A wearable robot is tied to its wearer by a cloth corset with three belts behind it. Two of these parts, one on each side of the spine, hold corset and belts against the backpack. Heights are from the corset's middle.

- Corset: 212 mm tall and 5 mm thick. Belts: 38 mm wide, centred at −74, 0 and +75.
- Two M4 screws per part, at −63 and +86, run through the cloth into the backpack.
- As the wearer rises, the upper belt pulls forward with 800 N, half of it on each part.
- The screw holes in the cloth must not carry that pull alone.
- A 10 mm foam pad is all that lies between this part and the wearer's back.
- Sweat.
- 120 a year.

Washers under the screws would leave the cloth to tear at its holes, and the middle belt has no screw at all. One bar across all three belts clamps them over its full width.

The upper belt's 400 N acts 11 mm below the upper screw, on a span of 149: 400 × 11 × 138 / 149 = 4.1 N m. A section of 20 x 4 has a modulus of 53 mm³, so it sees 76 MPa. 6061-T6 yields above 240 MPa and stands sweat.

At 4 mm it stays thin under the pad. The length of 200 covers every belt and ends 6 mm inside the corset's edges. The ends have 6 mm corners, and tumbling takes the laser's sharp edge off, since cloth and foam lie on it. Two 4.5 mm holes finish the piece, and the same bar fits either side.

The model, in CadQuery:

```python
"""Vest bar."""

import cadquery as cq

CLEAR = {2: 2.4, 3: 3.4, 4: 4.5, 5: 5.5, 6: 6.6, 8: 9}
POSTS = [(y, z) for z in (143, 368) for y in (-75, 75)]
VEST_SCREWS = [(-75, 292), (75, 292)]
VEST_Z = (100, 312)
VEST_BAR = (20, 4)
BACK_PAD = (180, 200, 10)

VEST_MIDDLE = sum(VEST_Z) / 2
BAR_SCREWS = POSTS[:2] + VEST_SCREWS

bar = (
    cq.Workplane("XY")
    .box(VEST_BAR[0], BACK_PAD[1], VEST_BAR[1], centered=(True, True, False))
    .edges("|Z")
    .fillet(6)
    .faces(">Z")
    .workplane(origin=(0, 0, 0))
    .pushPoints([(0, z - VEST_MIDDLE) for _, z in BAR_SCREWS[::2]])
    .hole(CLEAR[4])
)

result = bar
```
